Four of these stand between a 310 kg sheet folder and a container or workshop floor, near the ends of its two feet.

- The foot above is a tube 80 mm wide. Its corners are rounded by 5 mm, so its underside is flat over 70 mm; the piece is fixed beneath it.
- The site's drilling jig sets two M8 anchors for each piece, 100 mm apart, centred across the foot. They go in from above with the machine in place, under washers of 16 mm.
- Pressing load: up to 1.7 kN, when the machine rocks onto two of its pads.
- Lifting load: 150 N at each anchor, when thick sheet is folded.
- The foot itself should stay clear of an uneven, damp floor.
- Yearly need: 1,200.

The anchors fix the shape: they must stand outside the 80 mm foot, where a drill and a spanner can reach them. A plate 120 mm wide reaches 20 mm past each side. Its two 9 mm holes, 100 mm apart, lie 10 mm outside the foot, so a 16 mm washer clears the tube's side by 2 mm. The weld must therefore stay off the sides near the holes.

The plate is 40 mm long and 5 mm thick. The foot holds it only as far as the flat of the underside, 15 mm from each anchor's centre. An anchor lifted with 150 N bends it with 150 × 15 = 2,250 N mm, or 13.5 MPa. Under 1.7 kN it presses on the floor with about 0.35 MPa. The 5 mm also holds the foot off the floor between the pads.

S235 plate cut by laser gives outline and holes in one step, with no tool to pay for. The corners are rounded by 2 mm.

The part in OpenSCAD (millimetres):

```openscad
// Foot pad.

$fn = 96;

corner_r = 2;  // of pieces cut from plate
clearance_d = 9;
pad_w = 120;
pad_length = 40;
pad_t = 5;
anchor_pitch = 100;

module rounded_rectangle(w, l, r) {
    offset(r = r)
        square([w - 2 * r, l - 2 * r], center = true);
}

module pad() {
    linear_extrude(height = pad_t)
        difference() {
            rounded_rectangle(pad_w, pad_length, corner_r);
            for (x = [-anchor_pitch / 2, anchor_pitch / 2])
                translate([x, 0])
                    circle(d = clearance_d);  // for M8 floor anchors
        }
}

pad();
```
